This link joins a welding robot's shoulder and elbow, whose parallel axes are 560 mm apart. It hangs on one side of both. Measure outward from the turret's shoulder face; the elbow's face lies in the same plane.

- **Shoulder reducer:** output face at 28 mm, 128 across, nine M12 threads on 104 in three groups, 30 degrees apart. Its fixed case and screw heads lie within 183 mm diameter, out to 20 mm.
- **Elbow reducer:** output face at 35 mm, 94 across, nine M8 on 72, 28 degrees apart. Case 133 mm, out to 28.
- Each output has an 8 mm dowel at the front of its screw circle, midway between two groups, and releases grease within 78 mm diameter at the shoulder and 52 at the elbow, which must be caught and drained.
- **Zero marks:** turret and elbow each have half of a 5 mm wide notch at the back of the joint, 107 and 73 mm from the axis. This link has the other halves.

Peak torques are 1,500 and 612 N m. A 25 mm cable bundle runs from joint to joint, arriving and leaving in 36 mm conduit on the outer side. The elbow's 26 mm buffered pin sits 94 mm from its axis, 51 degrees above the forearm's direction. It must be stopped when the forearm is 134 degrees up from square to this link, and by the link's front edge at 83 degrees down. The turret has a like pin 35 mm behind the shoulder axis and 134 below it, which meets the front edge when the link leans 154 degrees forward, and a rubber buffer, its top 184 mm behind the axis, 58 below it and 38 outward, which meets the back edge at 84 degrees back. Both pins stand 38 mm out of their faces. The elbow's cable box swings past the link's head 101 mm from the elbow's axis. Every kilogram loads the shoulder. 300 a year.

Weight and an inside cable way point to a hollow A356 casting, sand-cast round one core. Between the joints it is a closed box with walls of about 7 mm, which resists twist from the one-sided mounting better than an open rib section.

Each joint has a pocket that clears the fixed case, 190 and 137 mm across, then a 5 mm deep H7 seat for the output. Webs of 16 and 13 mm take the screws. At peak torque each M12 carries 1,500 / (0.052 × 9) = 3.2 kN sideways, taken by friction.

Drop-shaped recesses open outward, so the screws can be reached with the arm in place. The cables enter there too. Cast ramps of 30 and 25 degrees tilt the conduit couplings out over the screw heads.

A shallow sump with an O-ring ledge catches grease at each output and drains through an M10 plug in the recess. A lug behind the head meets the elbow's pin on a radial face.

CAD program (CadQuery, mm):

```python
"""Lower arm. The origin is on the shoulder axis: x points forward, z up to the elbow, and -y outward.
The turret's shoulder face is at y = -60. J2 is the shoulder joint, J3 the elbow."""

import math
import cadquery as cq


class Cycloid:
    def __init__(self, seat_y, out, out_h, out_pcd, out_screw, out_step, web, sump, drain_way):
        self.seat_y = seat_y
        self.out, self.out_h, self.out_pcd = out, out_h, out_pcd
        self.out_screw, self.out_step = out_screw, out_step
        self.web, self.sump, self.drain_way = web, sump, drain_way


ARM_L = 560
DRAFT = math.tan(math.radians(1.5))
STOCK = 3
J2_RV = Cycloid(-42, 128, 46, 104, 12, 30, 16, 78, 270)
J3_RV = Cycloid(-50, 94, 45, 72, 8, 28, 13, 52, 60)
SUMP_DEPTH = 3
SUMP_LEDGE = 3
DRAIN = 10
ARM_PARTING, ARM_BOSS_R, ARM_HEAD_R, ARM_ROOT_W, ARM_NECK_W = -100, 110, 75, 160, 132
ARM_FACE_Y = -62
ARM_FACES = (310, 230)  # shoulder and elbow are faced so wide that no stock is left standing
ARM_OUTSIDE = [(-130, -130), (-130, 110), (-140, 250), (-140, 455), (-127, 650)]  # y, z
ARM_INSIDE = [(ARM_FACE_Y + STOCK, 650), (ARM_FACE_Y + STOCK, 478), (-82, 420), (-82, 175), (ARM_FACE_Y + STOCK, 114), (ARM_FACE_Y + STOCK, -130)]
ARM_ROOM = [(103, 138, -122, -69), (118, 138, -123, -69), (177, 136, -127, -89), (250, 132, -133, -89), (418, 124, -133, -89), (476, 120, -131, -69), (484, 120, -130, -69)]  # z, width, y from and to
SHOULDER_RECESS, ELBOW_RECESS = (68, 104, 25), (50, -82, 22)  # radius, place and radius of the tip
HOLDERS = ((90, -92, 1), (ARM_L - 64, -100, -1))  # conduit holders: z, floor, way into the arm
HOLDER_TAB = 14
RAMP_SLOPES, RAMP_LIFTS, RAMP_BACK, RAMP_L = (30, 25), (6, 4), 18, 29  # each holder stands on a cast ramp, which sends its conduit out over the joint's screws
RAMP_SECTION = [(12, 0), (13, -4), (18, -4), (20, 20)]  # one half, x and y from the holder's seat: two cheeks keep its foot from turning
LUG_R, LUG_FOOT, J3_UP_STOP = 99, (88, 224), 134  # lug behind the arm's head, which the J3 pin meets at this angle
J3_PIN = (60, 73)
BUFFER_D = 26
NOTCH_W = 5
NOTCH_DEPTH = 4
J2_NOTCH = 107
J3_NOTCH = 73
DOWEL = 8
DOWEL_PLAY = 0.1
ORING_GROOVE = (2.7, 1.6)
PITCH = {3: 0.5, 4: 0.7, 5: 0.8, 6: 1, 8: 1.25, 10: 1.5, 12: 1.75, 16: 1.5, 20: 1.5, 32: 1.5, 40: 1.5}  # from 16: gland threads
CLEAR = {3: 3.4, 4: 4.5, 5: 5.5, 6: 6.6, 8: 9, 10: 11, 12: 13.5}
WASHER = {6: (12, 6.4, 0, 1.6), 8: (16, 8.4, 0, 1.6), 12: (24, 13, 0, 2.5), 16: (30, 17, 0, 3)}  # ISO 7089


def at_y(y):
    """Workplane beside the link, with coordinates x, z; it faces -y."""
    return cq.Workplane("XZ", origin=(0, y, 0))


def polar(r, angle):
    return r * math.cos(math.radians(angle)), r * math.sin(math.radians(angle))


FAR = (0, 1, 0)
NEAR = (0, -1, 0)


def zero_notch(z, r):
    """One half of a zero mark, in the rim of a face."""
    return at_y(ARM_FACE_Y).center(-r - NOTCH_W, z).slot2D(3 * NOTCH_W, NOTCH_W).extrude(NOTCH_DEPTH)


def circle_of(centre, pcd, angles):
    """Points of a bolt circle about an axis along y."""
    x, y, z = centre
    return [(x + u, y, z + v) for u, v in (polar(pcd / 2, a) for a in angles)]


def holes(way, points, d, depth, kind="drill", lead=0):
    """The solids that a set of holes takes out; the holes open the given way."""
    r = d / 2
    section = [(0, 0), (r + lead, 0), (r, -lead), (r, -depth)] if lead else [(0, 0), (r, 0), (r, -depth)]
    if kind == "tap":  # drilled three pitches past the thread
        core, floor = (d - PITCH[d]) / 2, -depth - 3 * PITCH[d]
        section += [(core, -depth), (core, floor), (0, floor - 0.36 * core)]
    else:
        section.append((0, -depth))
    tool = cq.Workplane("XZ").polyline(section).close().revolve(360, (0, 0, 0), (0, 1, 0)).val()
    return cq.Compound.makeCompound([tool.moved(cq.Plane(p, normal=way).location) for p in points])


def output_angles(rv):
    """Three groups of three screws."""
    return [group + k * rv.out_step for group in (60, 180, 300) for k in (-1, 0, 1)]


def output_seat(name, rv, z, pocket, faced, notch):
    face = rv.seat_y - rv.out_h
    return {name + " face": holes(FAR, [(0, ARM_FACE_Y + STOCK + 1, z)], faced, STOCK + 1, "mill"),
            name + " pocket": holes(FAR, [(0, ARM_FACE_Y, z)], pocket, ARM_FACE_Y - face - 5, "mill"),
            name + " output seat": holes(FAR, [(0, face + 5, z)], rv.out, 5, "bore", 0.8),
            name + " seal ledge": holes(FAR, [(0, face, z)], rv.sump + 2 * SUMP_LEDGE, ORING_GROOVE[1], "mill"),
            name + " sump": holes(FAR, [(0, face - ORING_GROOVE[1], z)], rv.sump, SUMP_DEPTH - ORING_GROOVE[1], "mill"),
            name + " drain": holes(NEAR, circle_of((0, face - rv.web, z), rv.sump - DRAIN - 2, [rv.drain_way]), DRAIN, rv.web - SUMP_DEPTH, "tap through"),
            name + " holes": holes(FAR, circle_of((0, face, z), rv.out_pcd, output_angles(rv)), CLEAR[rv.out_screw], rv.web + STOCK),
            name + " dowel hole": holes(FAR, circle_of((0, face, z), rv.out_pcd, [0]), DOWEL + DOWEL_PLAY, rv.web + STOCK),
            name + " zero notch": zero_notch(z, notch),
            name + " screw floor": holes(NEAR, [(0, face - rv.web - STOCK, z)], rv.out_pcd + WASHER[rv.out_screw][0] + 2, STOCK, "mill")}


RAMPS = [cq.Plane((0, floor - lift, z), xDir=(way, 0, 0), normal=(0, *polar(1, 180 - way * slope)))
         for (z, floor, way), slope, lift in zip(HOLDERS, RAMP_SLOPES, RAMP_LIFTS)]  # y runs down the ramp, into the arm
ARM_CUTS = {
    **output_seat("shoulder", J2_RV, 0, 190, ARM_FACES[0], J2_NOTCH),
    **output_seat("elbow", J3_RV, ARM_L, 137, ARM_FACES[1], J3_NOTCH),
    **{joint + " holder screw": holes(ramp.zDir.toTuple(), [(ramp.origin - ramp.yDir * HOLDER_TAB).toTuple()], 5, 10, "tap") for joint, ramp in zip(("shoulder", "elbow"), RAMPS)},
}


def arm_outline(y, inset):
    """Boss and head, joined by straight flanks with large fillets."""
    root, neck, corner = ARM_ROOT_W / 2 - inset, ARM_NECK_W / 2 - inset, 110 + inset
    boss_r, head_r = ARM_BOSS_R - inset, ARM_HEAD_R - inset
    along = cq.Vector(neck - root, ARM_L, 0).normalized()
    out = cq.Vector(along.y, -along.x, 0)

    def flank_fillet(z, r, way):
        """Its end on the circle, its middle and its end on the flank."""
        centre = cq.Vector(0, z, 0)
        reach = corner - (centre - cq.Vector(root, 0, 0)).dot(out)
        middle = centre + out * reach + along * (way * math.sqrt((r + corner) ** 2 - reach ** 2))
        to_circle = (centre - middle).normalized()
        to_arc = (to_circle - out).normalized()
        return [(p.x, p.y) for p in (middle + d * corner for d in (to_circle, to_arc, out * -1))]

    b0, b1, b2 = flank_fillet(0, boss_r, 1)
    h0, h1, h2 = flank_fillet(ARM_L, head_r, -1)

    def other(p):
        return -p[0], p[1]

    return (
        at_y(y)
        .moveTo(*b0)
        .threePointArc(b1, b2)
        .lineTo(*h2)
        .threePointArc(h1, h0)
        .threePointArc((0, ARM_L + head_r), other(h0))
        .threePointArc(other(h1), other(h2))
        .lineTo(*other(b2))
        .threePointArc(other(b1), other(b0))
        .threePointArc((0, -boss_r), b0)
        .close()
        .val()
    )


def stop_lug(y):
    """Its upper face is radial, and touches the J3 pin's buffer at the stop."""
    way = math.degrees(math.atan2(J3_PIN[1], J3_PIN[0]) + math.asin(BUFFER_D / 2 / math.hypot(*J3_PIN))) + J3_UP_STOP
    points = [polar(ARM_HEAD_R - 15, way), polar(LUG_R, way), polar(LUG_R, way + 9), polar(*LUG_FOOT), polar(ARM_HEAD_R - 15, LUG_FOOT[1])]
    lug = cq.Wire.makePolygon([cq.Vector(x, ARM_L + z, 0) for x, z in points], close=True)
    lug = lug.fillet2D(3, lug.Vertices()).offset2D(DRAFT * (ARM_FACE_Y - y))[0]
    return lug.moved(at_y(y).plane.location)


def recess(y, z, sizes):
    """The drop-shaped recess round a joint's screws."""
    r, tip, tip_r = sizes
    lean = math.degrees(math.asin((r - tip_r) / tip))
    (a, b), (c, d), way = polar(r, lean), polar(tip_r, lean), math.copysign(1, tip)
    a, c = way * a, way * c
    return (
        at_y(y)
        .moveTo(-a, z + b)
        .threePointArc((0, z - way * r), (a, z + b))
        .lineTo(c, z + tip + d)
        .threePointArc((0, z + tip + way * tip_r), (-c, z + tip + d))
        .close()
    )


def arm_body():
    blank = cq.Solid.makeLoft([arm_outline(ARM_PARTING + dy, DRAFT * abs(dy)) for dy in (-50, 0, 50)], True)
    side = cq.Workplane("YZ").polyline(ARM_OUTSIDE + ARM_INSIDE).close().extrude(150, both=True)
    body = cq.Workplane(obj=blank).intersect(side)
    body = body.faces("%PLANE").filter(lambda f: f.normalAt().y < -0.9).edges("not |X").fillet(7)
    body = body.union(cq.Workplane(obj=cq.Solid.makeLoft([stop_lug(ARM_PARTING), stop_lug(ARM_FACE_Y + STOCK)], True)))
    for rv, z, pocket in ((J2_RV, 0, 190), (J3_RV, ARM_L, 137)):
        body = body.cut(at_y(ARM_FACE_Y + STOCK).moveTo(0, z).circle(pocket / 2 - STOCK).extrude(ARM_FACE_Y + rv.out_h - rv.seat_y - 5, taper=2))
    return body


def arm_room():
    """The two recesses, and the cable way between them."""
    sections = [cq.Sketch().rect(width, y1 - y0).vertices().fillet(8).moved(cq.Location((0, (y0 + y1) / 2, z))) for z, width, y0, y1 in ARM_ROOM]
    room = cq.Workplane("XY").placeSketch(*sections).loft(ruled=True)
    for rv, z, sizes, (holder_z, floor, way), ramp in zip((J2_RV, J3_RV), (0, ARM_L), (SHOULDER_RECESS, ELBOW_RECESS), HOLDERS, RAMPS):
        top = rv.seat_y - rv.out_h - rv.web - STOCK
        room = room.union(recess(top, z, sizes).extrude(top + 165, taper=1.2))
        # deeper at the tip, for the conduit holder
        behind = at_y(floor).center(0, holder_z - way * (RAMP_BACK + 100)).rect(200, 200).extrude(floor - top)
        room = room.union(recess(floor, z, sizes).extrude(floor - top).cut(behind))
        crest = ramp.origin - ramp.yDir * (RAMP_BACK / abs(ramp.yDir.z))
        section = [(side * x, crest.y + y) for side in (-1, 1) for x, y in RAMP_SECTION[::side]]
        foot = cq.Workplane("XY", origin=(0, 0, crest.z)).polyline(section).close().val()
        room = room.cut(cq.Workplane(obj=cq.Solid.extrudeLinear(foot, [], ramp.yDir * RAMP_L)))
    return room


arm = arm_body().cut(arm_room())
for tool in ARM_CUTS.values():
    arm = arm.cut(tool)

result = arm
```
